A hand winch on a trailer post needs the lever between its shaft and its grip. The shaft's end is 15.9 mm in diameter with two flats 10 mm apart, which offer 4.3 mm of length to this part, and an M12 nut clamps it against a seat 56 mm from the winch's middle; at the other end it holds a riveted pin with a 9 mm tenon, for a grip 31 mm across. The post's side is 50 mm from the middle and begins 46 mm from the shaft's axis, and the lever must pass it with 25 mm to spare, while no part of the crank may reach beyond 240 mm. Winding takes up to 32 N m, which a hand should manage with less than 200 N, but people will push with 200 N anyway, about 50 mm outside the lever's end; 50,000 a year, outdoors.

With the grip at 200 mm, 32 N m takes 160 N, and the grip's outside stays at 216 mm.

A flat lever would pass the post at 6 mm. Two 50 degree bends set the outer length 31.5 mm further out. Where it meets the post's edge, about 45 mm from the shaft, it has already risen 26 mm, which leaves about 32 mm.

The hole decides the steel. A 200 N push makes 40 N m, carried by the ends of two flats 12.4 mm wide over 4.3 mm of length. That is about 4.9 kN on each, peaking near 365 MPa, too much for S355. So the arm is 22 × 5 mm C45, pierced, bent and cut off soft, then hardened and tempered to 28 HRC.

The inside radii are 10 mm, two thicknesses, which stretches the skin by 20%. The first bend starts 16 mm from the shaft's axis, clear of the hole.

The model, in CadQuery:

```python
"""Crank arm. x runs from the shaft's axis toward the grip; z runs outward from the seat, 56 mm from the winch's middle."""

from math import radians, tan
import cadquery as cq

NEAR_BORE = 16
RUN_PLAY = 0.1
NEAR_JOURNAL = NEAR_BORE - RUN_PLAY
KEY_PLAY = 0.25
FLATS_AF = 10
CRANK_R = 200
ARM_W, ARM_T, ARM_TAIL, ARM_NOSE, ARM_END_R = 22, 5, 19, 14, 20
ARM_KNEE, ARM_OFFSET, ARM_ANGLE, ARM_BEND_R = 23, 31.5, 50, 10
TENON_HOLE = 9.2


def keyhole(height):
    """The double-flat hole that fits the shaft's end."""
    flats = cq.Workplane("XY").rect(2 * NEAR_BORE, FLATS_AF + KEY_PLAY).extrude(height)
    return cq.Workplane("XY").circle((NEAR_JOURNAL + KEY_PLAY) / 2).extrude(height).intersect(flats)


def arm_outline(reach, height):
    """The arm from above, with the grip at reach."""
    strip = cq.Workplane("XY").rect(4 * reach, ARM_W).extrude(height)
    return (
        cq.Workplane("XY")
        .center((reach + ARM_NOSE - ARM_TAIL) / 2, 0)
        .slot2D(reach + ARM_NOSE + ARM_TAIL, 2 * ARM_END_R)
        .extrude(height)
        .intersect(strip)
        .edges("|Z")
        .fillet(3)
        .cut(keyhole(height))
        .cut(cq.Workplane("XY").center(reach, 0).circle(TENON_HOLE / 2).extrude(height))
    )


run, lap = ARM_OFFSET / tan(radians(ARM_ANGLE)), ARM_T * tan(radians(ARM_ANGLE / 2))
start, end, top = -ARM_TAIL - 1, CRANK_R + ARM_NOSE + 1, ARM_OFFSET + ARM_T
side = [(start, 0, 0), (ARM_KNEE, 0, ARM_BEND_R + ARM_T), (ARM_KNEE + run, ARM_OFFSET, ARM_BEND_R), (end, ARM_OFFSET, 0),
        (end, top, 0), (ARM_KNEE + run - lap, top, ARM_BEND_R + ARM_T), (ARM_KNEE - lap, ARM_T, ARM_BEND_R), (start, ARM_T, 0)]

arm = cq.Workplane("XZ").polyline([c[:2] for c in side]).close().extrude(ARM_W, both=True)
for x, z, r in side:
    if r:
        arm = arm.edges("|Y").edges(cq.selectors.NearestToPointSelector((x, 0, z))).fillet(r)

result = arm.intersect(arm_outline(CRANK_R, top))
```
